Two guide rods slide up and down through a block, in ball bushes pushed in from below. Something must keep the bushes in. Datum: the axis of the air cylinder's rod, which runs between them; y goes along the row.

- The block's underside is 44 mm wide and 150 mm long, with M4 threads at x ±15, y ±63.
- Bushes 26 mm across, flush with that face, at y ±45. Their rods are 16 mm.
- The cylinder's rod carries a nut 17 mm across flats, which passes through.
- A shock absorber, M12 × 1, screws into the block at y −21. Its lock nut, 14 mm across flats, tightens against your part.
- With the slide up, 19 mm remain below the block; the lock nut takes 5.

The bushes drag with a few newtons; allow 350 N should one jam. 200 a year.

Everything lies on one flat face, so one flat plate does it: 5052 aluminium, 3 mm thick, laser-cut and tumbled. With the 5 mm lock nut it uses 8 of the 19 mm.

The outline, 42 × 140 mm, stays inside the block's face. Each rod passes through a 20 mm hole, which clears it by 2 mm all round and still covers 3 mm of the bush's rim. The middle hole is 23 mm, since the rod's nut measures 19.6 mm over its corners.

The shock absorber's 12.5 mm hole leaves 3.2 mm of metal beside the middle one, and its nut still lands wholly on the plate. Should a bush jam, the two M4 screws next to it share 350 N.

The model, in build123d:

```python
"""Bush retainer."""

from build123d import *

FRONT = (0, 0, 1)
UP = (0, 1, 0)
RIGHT = (1, 0, 0)


def grid(xs, ys):
    return [(x, y) for x in xs for y in ys]


CLEARANCE = {3: 3.4, 4: 4.5, 5: 5.5, 6: 6.6, 8: 9, 12: 13.5}
BLOCK = (56, 105, 150)
BLOCK_FOOT = (44, 10)  # a narrower foot under the block sets the bushes further apart
ROD_SPAN = (-45, 45)
RETAINER_T, RETAINER_HOLES = 3, grid((-15, 15), (-63, 63))
SHOCK_D = 12
SHOCK_W = -21
CUT = Mode.SUBTRACT
LOW = (Align.CENTER, Align.CENTER, Align.MIN)


def facing(spot, way=FRONT, x=None):
    """The plane at spot whose z looks along way."""
    return Plane(spot, x_dir=x or (UP if abs(way[0]) > 0.99 else Vector(RIGHT) - Vector(way) * way[0]), z_dir=way)


def on(spots, z):
    return [(x, y, z) for x, y in spots]


def block(x0, x1, y0, y1, z0, z1, r=0, mode=Mode.ADD):
    """A box between these faces, its corners along z rounded by r."""
    with BuildSketch(Plane.XY.offset(z0)) as outline:
        with Locations(((x0 + x1) / 2, (y0 + y1) / 2)):
            RectangleRounded(abs(x1 - x0), abs(y1 - y0), r) if r else Rectangle(abs(x1 - x0), abs(y1 - y0))
    extrude(outline.sketch, amount=z1 - z0, mode=mode)


def slab(wide, high, z0, z1, r=0, mode=Mode.ADD, centre=(0, 0)):
    block(centre[0] - wide / 2, centre[0] + wide / 2, centre[1] - high / 2, centre[1] + high / 2, z0, z1, r, mode)


def boss(d, length, spots, way=FRONT, mode=Mode.ADD):
    """Cylinders that rise from the spots along way."""
    with Locations(*[facing(s, way) for s in spots]):
        Cylinder(d / 2, length, align=LOW, mode=mode)


def drill(d, depth, spots, way=FRONT):
    """Holes into the face that looks along way."""
    boss(d, depth, spots, tuple(-Vector(way)), CUT)


with BuildPart() as plate:
    slab(BLOCK_FOOT[0] - 2, BLOCK[2] - 10, 0, RETAINER_T, 4)
    drill(20, RETAINER_T, on(grid([0], ROD_SPAN), RETAINER_T))
    drill(23, RETAINER_T, [(0, 0, RETAINER_T)])  # passes the rod's nut
    drill(SHOCK_D + 0.5, RETAINER_T, [(0, SHOCK_W, RETAINER_T)])
    drill(CLEARANCE[4], RETAINER_T, on(RETAINER_HOLES, RETAINER_T))

result = plate.part
```
